A floor robot of 3.3 kg feels obstacles with a curved shell round its front half. It hits them at 0.3 m/s, about 0.15 J. Heights are from the floor, angles from the nose.

- Outer radius 175 mm at 20 mm high, leaning in by 1 degree; top at 82 mm.
- Moves 4 mm back and 3 mm to either side. The rear shell starts 17 mm behind the centre, and its tongues behind the bumper's ends have a radius of 168.7 mm at the foot and 167.8 mm at the top, level with the deck.
- Rides over a deck 73.0 mm high, of 163.5 mm radius.
- A carrier strip meets it at 20 mm high, with holes on a 171.7 mm radius at 12, 40, 66 and 86 degrees to either side.
- Seven sensors at 0, 25, 54 and 76 degrees need openings of 12 x 10 mm, centred 50.5 mm high.
- Outside go a 1 mm window, 38 to 63 mm high, ending 13 mm ahead of centre, and a 1.5 mm rubber band, 20 to 31 mm high, ending 15 mm ahead.
- 400,000 a year.

Room for the side movement sets the wall. From 175 mm down to the tongues at 168.7 mm there are 6.3 mm. Take off 3 mm of movement and 0.3 mm of play, and 3 mm of wall remain. ABS takes knocks at that thickness and gives a clean outer face, save perhaps at the two end ribs.

The shell ends 10 mm behind the centre. That leaves a 7 mm gap to the rear shell, of which the travel uses 4.

At the top, the rim turns inward into a shelf 0.2 mm above the deck. It overlaps the deck's edge by 2.5 mm at rest. With the bumper pushed 3 mm aside, the far flank's shelf clears that edge by 0.5 mm, but its end still lies nearly 4 mm over the top of the tongue, so the bumper can't sag.

The window's recess is about 1 mm deep and leaves about 2 mm of wall behind it. Its floor is upright while the wall leans, so the window lies 0.2 mm below the face at its lower edge and stands 0.25 mm proud at its upper edge. The band's recess is also about 1 mm deep, so the rubber stands 0.5 mm proud and touches first.

Eight ribs inside the wall take the strip's screws in pilots 7 mm deep. They thicken the wall from 3 to about 5 mm, so they end 28.5 mm high, 1.5 mm above their pilots. Run on up to the shelf, 45 mm further, they would leave sink marks in the open face above the band. The band covers six of the short ribs. The two at 86 degrees lie just behind its ends, where a faint sink may still show at their solid tops. The ribs stand 2.2 mm out from the wall, so a lifter in the mould forms the room over each and draws inward by more than that.

Injection moulding suits the shape, but the window's recess and the seven sensor openings face outward and need slides. The band's recess is open at the foot, so the slides or the mould's lower half can form it.

CAD program (CadQuery, mm):

```python
"""Bumper."""

import math
import cadquery as cq

DRAFT = 0.5
SMALL_PILOT = 1.75
RADIUS, HEIGHT, SKIN_DRAFT = 175.0, 82.0, 1.0
RIM_R = 170.0
DECK_TOP = 73.0
DECK_R = 163.5
BUMPER_Z = 20.0
BUMPER_END = 10.0
BUMPER_WALL = 3.0
WINDOW_Z = 38.0
WINDOW_H = 25.0
WINDOW_END = -13.0
WINDOW_R = 173.5
BAND_H = 11.0
BAND_END = -15.0
BAND_R = 173.9
BAND_CORNER = 8.0
STRIP_SCREW_R = 171.7
STRIP_SCREWS = (-86, -66, -40, -12, 12, 40, 66, 86)  # degrees from the nose
EYES, EYE_W, EYE_H = (-76, -54, -25, 0, 25, 54, 76), 12.0, 10.0  # infrared sensors behind the window


def polar(r, angle):
    """The point at radius r, so many degrees from the nose toward the left side."""
    return r * math.sin(math.radians(angle)), -r * math.cos(math.radians(angle))


def skin(z, inset=0.0):
    """Radius of the outer wall at height z."""
    return RADIUS - inset - (z - BUMPER_Z) * math.tan(math.radians(SKIN_DRAFT))


def outline(points):
    """A flat face through corners (x, y) or (x, y, radius)."""
    sketch = cq.Sketch().polygon([p[:2] for p in points + points[:1]])
    for x, y, r in (p for p in points if len(p) == 3):
        sketch = sketch.reset().vertices(cq.selectors.NearestToPointSelector((x, y, 0))).fillet(r)
    return sketch.reset()


def post(x, y, z0, z1, d, draft=DRAFT):
    """A boss or cored hole from z0 to z1, where it is d across."""
    length = abs(z1 - z0)
    return cq.Solid.makeCone(
        d / 2 + length * math.tan(math.radians(draft)), d / 2, length,
        cq.Vector(x, y, z0), cq.Vector(0, 0, z1 - z0),
    )


def across(points):
    """A side view (y, z), drawn over the full width."""
    return cq.Workplane("YZ").placeSketch(outline(points)).extrude(200, both=True)


def ring(r0, r1):
    return cq.Workplane("XY").circle(r1).circle(r0).extrude(HEIGHT)


def window_shape(r0, r1, grow=0.0):
    middle, r = WINDOW_Z + WINDOW_H / 2, WINDOW_H / 2 + grow
    front, end = -200, WINDOW_END - WINDOW_H / 2
    slot = (
        cq.Workplane("YZ")
        .center((front + end) / 2, middle)
        .slot2D(end - front + 2 * r, 2 * r)
        .extrude(200, both=True)
    )
    return ring(r0, r1).intersect(slot)


def band_shape(r0, r1, grow=0.0):
    top, end = BUMPER_Z + BAND_H + grow, BAND_END + grow
    return ring(r0, r1).intersect(
        across([(-200, BUMPER_Z), (end, BUMPER_Z), (end, top, BAND_CORNER + grow), (-200, top)])
    )


shelf = DECK_TOP + 0.2  # underside of the inward shelf, which slides on the deck

# the outer wall and its rounded rim, from the bottom up and over to the inner face
section = outline([
    (skin(BUMPER_Z), BUMPER_Z),
    (skin(HEIGHT), HEIGHT, 2.4),
    (RIM_R, HEIGHT, 1.0),
    (RIM_R - 0.15, shelf + 1.5),
    (DECK_R - 2.5, shelf + 1.5),
    (DECK_R - 2.5, shelf),
    (skin(shelf, BUMPER_WALL), shelf),
    (skin(BUMPER_Z, BUMPER_WALL), BUMPER_Z),
])
bumper = cq.Workplane("YZ").placeSketch(section).revolve(360, (0, 0, 0), (0, 1, 0))

ahead_of_gap = across([
    (-200, BUMPER_Z),
    (BUMPER_END, BUMPER_Z),
    (BUMPER_END - 0.55, HEIGHT + 0.01, 2),
    (-200, HEIGHT + 0.01),
])
bumper = bumper.intersect(ahead_of_gap)

# openings for the sensors, cored from the front or from a side
for angle in EYES:
    x, y = polar(WINDOW_R, angle)
    width = EYE_W * max(abs(x), abs(y)) / WINDOW_R
    size = (width, 16) if abs(angle) < 45 else (16, width)
    bumper = bumper.cut(cq.Workplane(origin=(x, y, WINDOW_Z + WINDOW_H / 2)).box(*size, EYE_H))

# screw ribs, ended just above their pilots against sink marks; lifters form the room over them
for angle in STRIP_SCREWS:
    bumper = bumper.union(post(*polar(STRIP_SCREW_R, angle), BUMPER_Z + 8.5, BUMPER_Z, 4.0))

bumper = bumper.cut(window_shape(WINDOW_R, 180, 0.2)).cut(band_shape(BAND_R, 180, 0.3))
for angle in STRIP_SCREWS:
    bumper = bumper.cut(post(*polar(STRIP_SCREW_R, angle), BUMPER_Z, BUMPER_Z + 7, SMALL_PILOT))

result = bumper
```
